When a 54 kg tracked robot dies on the job, it is dragged out backwards by a rope, which may end in a loop or a snap hook. This part gives the rope its hold at the rear. With the tracks braked on a 30° ramp, at friction 0.7, the pull is about 590 N, and a snatch doubles it to 1.2 kN on one part. It sits on a flat, upright aluminium wall 3 mm thick, straight from 68 to 169 mm above the floor, and a hand can reach the wall's inside. The tracks end 50 mm behind the wall's outer face, and nothing should stick out past them. It lives outdoors in mud and rain. The yearly need is 80.

A loop and a snap hook want different shapes, so one plate offers both: a 13 mm eye above and an upward-open hook below. The hook's throat is 20 mm wide with 8 mm corners. Those corners lie in the plate's plane, though, and a loop round the tip bends right over the plate's cut edges; square ones may cut it through. So a rounding cutter takes the edges of throat and tip to 2 mm on both sides, before the part is coated. It runs on round the whole plate but for the edges at the wall, where it would leave the seat no wider than the M6 threads.

I laser cut it from 10 mm S355. Steel lets the hook stay slim. With 1.2 kN near the top of its tip, the 12.4 mm deep foot, with its edges rounded, sees about 140 MPa, two fifths of yield.

The plate stands on edge against the wall, with three M6 threads tapped 11 mm into that edge. The screws come from inside, so none can be undone from outside. Two lie near the eye's height and one behind the hook, spread over 83 mm. The part reaches 46 mm behind the wall, inside the tracks' end. Powder coat keeps rust off.

The model, in OpenSCAD:

```openscad
// Tow hook, seen from the side: x points to the robot's front, y up from the floor; the wall's outer face lies at x = -42.

$fn = 96;
eps = 0.01;

REAR_Y = -42;
HOOK_T = 10;
HOOK_BACK = -56;
HOOK_EYE = [-73, 160];
HOOK_EYE_D = 13;
HOOK_SCREW_Z = [78, 147, 161];  // M6, from inside the hull: two behind the eye, one behind the hook
HOOK_ROUND = 2;  // on the plate's edges, which a rope bends over; it ends at the wall, and at the chamfer over it
HOOK_TOP = 184;
HOOK_CHAMFER = 3;
OVERRUN = 10;  // the blank runs this far past the wall's face, where it is trimmed

// [x, y, corner radius], counterclockwise
HOOK_LINE = [
    [REAR_Y + OVERRUN, 66, 4], [REAR_Y + OVERRUN, HOOK_TOP, 4],
    [-58, HOOK_TOP, 6], [-88, 170, 6], [-88, 150, 6],
    [HOOK_BACK, 135, 6], [HOOK_BACK, 84, 8], [-76, 84, 8],
    [-76, 108, 4], [-88, 108, 4], [-88, 78, 8], [-58, 66, 8]
];

M6 = 6;
M6_PITCH = 1;
M6_TAP_DRILL = 5;
M6_DEPTH = 11;

ARC_STEP = 5;     // degrees per facet at the outline's corners
ROUND_STEPS = 8;  // facets across a rounded edge

function xy(p) = [p[0], p[1]];
function unit(v) = v / norm(v);
function turn_by(v, a) = [v[0] * cos(a) - v[1] * sin(a), v[0] * sin(a) + v[1] * cos(a)];

// The arc at corner p between neighbours a and b, moved inward by inset.
function corner(a, p, b, inset) =
    let (
        u = unit(xy(p) - xy(a)),
        v = unit(xy(b) - xy(p)),
        turn = atan2(cross(u, v), u * v),
        r = sign(turn) * p[2],
        inward = [-u[1], u[0]],
        centre = xy(p) - u * p[2] * tan(abs(turn) / 2) + inward * r,
        steps = ceil(abs(turn) / ARC_STEP)
    )
    [for (i = [0 : steps]) centre - turn_by(inward, turn * i / steps) * (r - inset)];

// A polygon from [x, y, corner radius], moved inward by inset.
function outline(points, inset = 0) =
    let (n = len(points))
    [for (i = [0 : n - 1])
        each corner(points[(i + n - 1) % n], points[i], points[(i + 1) % n], inset)];

// A plate with its upper and lower edges rounded.
module rounded_plate(points, t, r) {
    quarter = [for (i = [0 : ROUND_STEPS])
        let (a = 90 * i / ROUND_STEPS) [r * (1 - sin(a)), r * (1 - cos(a))]];
    layers = concat(
        quarter,
        [for (i = [ROUND_STEPS : -1 : 0]) [quarter[i][0], t - quarter[i][1]]]
    );
    n = len(outline(points));
    last = len(layers) - 1;

    polyhedron(
        points = [for (l = layers) for (p = outline(points, l[0])) [p[0], p[1], l[1]]],
        faces = concat(
            [[for (i = [0 : n - 1]) i]],
            [for (k = [0 : last - 1]) for (i = [0 : n - 1])
                let (j = (i + 1) % n, low = k * n, high = low + n)
                each [[low + i, high + i, high + j], [low + i, high + j, low + j]]],
            [[for (i = [n - 1 : -1 : 0]) last * n + i]]
        ),
        convexity = 6
    );
}

// What lies past the wall's face and the chamfer over it.
module wall_trim() {
    translate([0, 0, -1])
        linear_extrude(HOOK_T + 2)
            polygon([
                [REAR_Y, 60],
                [REAR_Y + OVERRUN + 1, 60],
                [REAR_Y + OVERRUN + 1, HOOK_TOP + 1],
                [REAR_Y - HOOK_CHAMFER - 1, HOOK_TOP + 1],
                [REAR_Y, HOOK_TOP - HOOK_CHAMFER]
            ]);
}

// A blind thread; the tap drill goes three pitches further and ends in its point.
module tap(screw, core, pitch, depth) {
    end = depth + 3 * pitch;
    rotate_extrude()
        polygon([
            [0, eps], [screw / 2, eps], [screw / 2, -depth],
            [core / 2, -depth], [core / 2, -end], [0, -end - 0.3 * core]
        ]);
}

module tow_hook() {
    difference() {
        rounded_plate(HOOK_LINE, HOOK_T, HOOK_ROUND);
        wall_trim();
        translate([HOOK_EYE[0], HOOK_EYE[1], -1])
            cylinder(d = HOOK_EYE_D, h = HOOK_T + 2);
        for (z = HOOK_SCREW_Z)
            translate([REAR_Y, z, HOOK_T / 2])
                rotate([0, 90, 0])
                    tap(M6, M6_TAP_DRILL, M6_PITCH, M6_DEPTH);
    }
}

tow_hook();
```
